Please design the pinion that takes power from a crown gear to a shaft at right angles to it, in a toy's gearbox.

The crown gear is of acetal, has 26 teeth of module 0.4 and 20° pressure angle, and turns at 31 rpm. The pinion's shaft should turn at 60 to 100 rpm. The crown's teeth lie 5 to 6 mm from the crown's axis. Their tips are 1.84 mm and their roots 2.70 mm from the pinion's axis.

The shaft is a plain steel pin of 2.0 mm diameter. Its end is 4.3 mm from the crown's axis, and the pinion must finish flush with it. A bearing rib stands 8.9 mm from the crown's axis. The buyer pushes the pinion on by hand, shaft end first through the side that faces the rib, and it must then carry 3.8 mN m. It runs dry. 100,000 a year.

Ten teeth give 31 × 26 / 10 = 81 rpm. So few teeth would be undercut at standard proportions, so the profile is shifted outward by half a module. The tip diameter is then 5.04 mm, which clears the crown's roots by 0.18 mm. The root diameter is 3.44 mm, 0.12 mm clear of the crown's tips.

The pinion is 4.4 mm wide. It starts flush with the shaft's end and stops 0.2 mm short of the rib.

The bore has four narrow lands, 0.1 mm tighter than the shaft, with relief between them. They grip only the last 1.7 mm, and the rest guides with 0.05 mm of play, so a hand can push it home. Those 1.7 mm lie under the whole width of the crown's teeth, so the grip sits where the force enters. A small chamfer starts the shaft.

Acetal forms such small teeth cleanly in a mould. Dry against a crown that is acetal too, it wears faster than against an unlike plastic, but at 81 rpm and 3.8 / 2.0 = 1.9 N on the teeth that is acceptable in a toy.

CAD program (build123d, mm):

```python
"""Nose pinion. z = 0 is the face flush with the shaft's end, 4.3 mm from the crown's axis; z points to the rib."""

import math
from build123d import *

DRAFT = 1.0
GRIP = 0.1  # push fits, across narrow lands and ridges that crush
GRIP_LENGTH, GUIDE_PLAY = 1.2, 0.05  # a bore that the buyer pushes on grips so far back from the pin's tip
LEAD_IN = 0.3
MODULE, PRESSURE_ANGLE = 0.4, 20
PINION_TEETH = 10
WHEEL_TEETH = 40
SHIFT, BACKLASH = 0.5, 0.1
PINION_TOOTH, WHEEL_TOOTH = (0.8, 1.6), (1.35, 1.05)  # addendum and dedendum in modules: the teeth stay in mesh with all play taken up
NOSE_TOOTH = (0.8, 1.2)  # the crown's teeth are shorter than a wheel's
NOSE_PINION_WIDTH = 4.4
NOSE_PINION_GRIP = 1.7  # its lands run under the whole mesh with the crown
SHAFT_D = 2.0


def polar(length, angle, origin=(0, 0)):
    return (origin[0] + length * math.cos(math.radians(angle)), origin[1] + length * math.sin(math.radians(angle)))


def bearing(a, b):
    return math.degrees(math.atan2(b[1] - a[1], b[0] - a[0]))


def turned(point, angle, origin=(0, 0)):
    return polar(math.hypot(*point[:2]), bearing((0, 0), point) + angle, origin)


def sketch(shape, z=0.0, inset=0.0, plane=Plane.XY):
    """A circle or an outline with round corners at height z of the plane, drawn in by inset."""
    plane = plane.offset(z)
    if isinstance(shape, tuple):
        return Face(Wire.make_circle(shape[2] / 2 - inset, plane.shift_origin(plane.from_local_coords(shape[:2]))))
    if sum(a[0] * b[1] - a[1] * b[0] for a, b in zip(shape, shape[1:] + shape[:1])) < 0:
        shape = shape[::-1]
    points, corners = [Vector(*corner[:2]) for corner in shape], []
    for k, point in enumerate(points):
        come, go = (point - points[k - 1]).normalized(), (points[(k + 1) % len(points)] - point).normalized()
        turn = math.atan2(come.cross(go).Z, come.dot(go))
        inward = Vector(0, 0, 1).cross(come + go).normalized()
        point += inward * (inset / math.cos(turn / 2))
        if len(shape[k]) > 2 and shape[k][2]:
            radius = max(shape[k][2] - math.copysign(1, turn) * inset, 0.2)
            leg, rise = radius * math.tan(abs(turn) / 2), math.copysign(radius / math.cos(turn / 2) - radius, turn)
            corners.append([plane.from_local_coords(p) for p in (point - come * leg, point + inward * rise, point + go * leg)])
        else:
            corners.append([plane.from_local_coords(point)])
    edges = []
    for corner, following in zip(corners, corners[1:] + corners[:1]):
        edges += [Edge.make_three_point_arc(*corner)] if len(corner) > 1 else []
        edges.append(Edge.make_line(corner[-1], following[0]))
    return Face(Wire(edges))


def drafted(shape, root, tip, draft=DRAFT, inset=0.0, plane=Plane.XY):
    """The shape extruded from root to tip, where it is smaller by the draft."""
    foot = sketch(shape, root, inset, plane)
    if not draft:
        return Solid.extrude(foot, plane.z_dir * (tip - root))
    return Solid.make_loft([foot.outer_wire(), sketch(shape, tip, inset + taper(tip - root, draft), plane).outer_wire()], ruled=True)


def taper(length, draft=DRAFT):
    return abs(length) * math.tan(math.radians(draft))


def pocket(*sizes, **more):
    add(drafted(*sizes, **more), mode=Mode.SUBTRACT)


def lead_in(shape, mouth, way, size=LEAD_IN):
    """Chamfers the mouth of a hole that runs from there along z, the given way."""
    pocket(shape, mouth, mouth + way * size, 45, -size)


def lobed(diameter, centre=(0, 0), grip=GRIP):
    """A bore that grips a round pin on four lands"""
    land, half = (diameter - grip) / 2, diameter / 8
    quarter = [(land, -half), (land, half), polar(diameter / 2 + GRIP, 28), polar(diameter / 2 + GRIP, 62)]
    return [corner for k in range(4) for corner in placed(quarter, 90 * k, centre)]


def push_bore(outline, sizes, mouth, tip, floor, length=GRIP_LENGTH):
    """A guide from the mouth, then a ramp up to the lands, which grip the pin near its tip and run on to the floor."""
    seat, guide, way = outline(*sizes), outline(*sizes, grip=-GUIDE_PLAY), math.copysign(1, tip - mouth)
    lands = tip - way * length
    ramp = lands - way * LEAD_IN
    pocket(guide, mouth, ramp, 0)
    add(Solid.make_loft([sketch(guide, ramp).outer_wire(), sketch(seat, lands).outer_wire()], ruled=True), mode=Mode.SUBTRACT)
    pocket(seat, lands, floor, 0)


def placed(shape, angle, origin=(0, 0)):
    """The circle or outline turned about its origin and moved."""
    return (*turned(shape, angle, origin), *shape[2:]) if isinstance(shape, tuple) else [placed(corner, angle, origin) for corner in shape]


def spur(teeth, z, tooth=None):
    """An involute wheel with a tooth on +x; pinions are shifted out and wheels in."""
    shift, angle = (SHIFT if teeth < WHEEL_TEETH else -SHIFT), math.radians(PRESSURE_ANGLE)
    pitch = MODULE * teeth / 2
    addendum, dedendum = tooth or (PINION_TOOTH if shift > 0 else WHEEL_TOOTH)
    base, root, tip = pitch * math.cos(angle), pitch + MODULE * (shift - dedendum), pitch + MODULE * (shift + addendum)
    thickness = MODULE * (math.pi / 2 + 2 * shift * math.tan(angle)) - BACKLASH / 2

    def flank(radius, way, k):
        roll = math.acos(min(base / radius, 1))
        half = thickness / (2 * pitch) + math.tan(angle) - angle - math.tan(roll) + roll
        return (*polar(radius, 360 * k / teeth + way * math.degrees(half)), z)

    # A pinion's flank runs straight in from the base circle, to clear the wheel's tips
    foot, edges = base if shift > 0 else root, []
    radii = (foot, (max(root, base) + tip) / 2, tip)
    for k in range(teeth):
        gap = [flank(foot, 1, k), *([flank(root, 1, k), flank(root, -1, k + 1)] if foot > root else []), flank(foot, -1, k + 1)]
        edges += [Edge.make_three_point_arc(*(flank(r, -1, k) for r in radii)), Edge.make_line(flank(tip, -1, k), flank(tip, 1, k)),
                  Edge.make_three_point_arc(*(flank(r, 1, k) for r in radii[::-1])), *(Edge.make_line(a, b) for a, b in zip(gap, gap[1:]))]
    return Face(Wire(edges))


def flank(at, angle=0.0):
    """Places other parts in the toy; the pinion does not use it."""
    return Location((at[0], 0, at[1]), (90, 0, 0)) * Rot(0, 0, angle)


with BuildPart() as pinion:
    extrude(spur(PINION_TEETH, 0, NOSE_TOOTH), NOSE_PINION_WIDTH)
    push_bore(lobed, (SHAFT_D,), NOSE_PINION_WIDTH, 0, 0, NOSE_PINION_GRIP)
    lead_in(lobed(SHAFT_D), NOSE_PINION_WIDTH, -1, LEAD_IN / 2)

result = pinion.part
```
